The flight computer and radio units of a drone need a floor in the rear fuselage, between two bulkheads.

- Datum: centreline, and the front bulkhead's rear face. The rear bulkhead's front face is 320 mm behind it.
- Both bulkheads are 4 mm thick, with two slots each, centred 28 mm to either side. Front slots are 30.2 x 3.2 mm, rear slots 30.6 x 3.3 mm.
- The fuselage leaves 230 mm of width in front and 120 mm behind.
- Units stand on tape: 94 x 44 mm at 52 mm back, 90 x 60 at 109, a pair covering 102 x 60 at 174, a pair covering 95 x 28 at 224.
- A battery, 68 mm wide and 35 long, lies at 261 mm under a 20 mm strap that passes round the floor.
- Everything weighs 0.41 kg and sees 3 g.
- 50 a year.

The load is only 0.41 × 9.81 × 3 = 12 N. Spread over 320 mm it bends the shelf with 0.48 N m, and a 3 mm board 100 mm wide sees about 3 MPa. Birch plywood takes that easily, is light, and gives tape a flat face. Laser cutting makes outline, tabs and slots in one pass.

The thickness suits the bulkheads' slots. Two 30 mm tabs at each end stand out by 4 mm, so they finish flush with the far faces of the bulkheads and locate the shelf without screws.

The plan tapers from 124 mm to 100 mm. That follows the narrowing fuselage and still holds each pair of units. Two slots, 27 x 5 mm, stand just outside the battery, 72 mm apart, so the 20 mm strap threads through easily and pulls straight down. Behind them is a 70 x 22 mm opening.

CAD program (CadQuery, mm):

```python
"""Radio shelf.

y runs aft and z up. The brief's datum, the front bulkhead's rear face, lies at y = 236 (that bulkhead is "rear" in FRAMES); the shelf's top is z = 0.
"""

import cadquery as cq

TAIL_JOINT = 560
PLY = 4
THIN_PLY = 3
TAB = 30
FRAMES = {"nose": -456, "front": -140, "spar": -4, "rear": 236}  # rear face of each
SHELF_TABS = (-28, 28)
STRAP = (20, 1.2)
TAIL_WEB = 4
BOXES = {"radio": ((90, 60, 20), (0, 345)), "position receiver": ((50, 60, 16), (-27, 410)), "servo distributor": ((44, 60, 16), (28, 410)),
         "servo regulator": ((46, 28, 14), (-26, 460)), "stop receiver": ((40, 28, 12), (26, 460)), "backup battery": ((68, 35, 15), (0, 497))}  # size, and place on the shelf

y0, y1 = FRAMES["rear"], TAIL_JOINT - TAIL_WEB
(wide, *_), (_, strap) = BOXES["backup battery"]

opening = (
    cq.Workplane("XY", origin=(0, y1 - 21, 0))
    .rect(70, 22)
    .extrude(-THIN_PLY)
    .edges("|Z")
    .fillet(10)
)

shelf = (
    cq.Workplane("XY")
    .polyline([(-62, y0), (62, y0), (50, y1), (-50, y1)])
    .close()
    .extrude(-THIN_PLY)
    .pushPoints([(x, y) for x in SHELF_TABS for y in (y0, y1)])
    .rect(TAB, 2 * PLY)
    .extrude(-THIN_PLY)
    .cut(opening)
    .pushPoints([(side * (wide / 2 + 2), strap) for side in (1, -1)])
    .slot2D(STRAP[0] + 7, 5, 90)
    .cutBlind(-THIN_PLY)
)

result = shelf
```
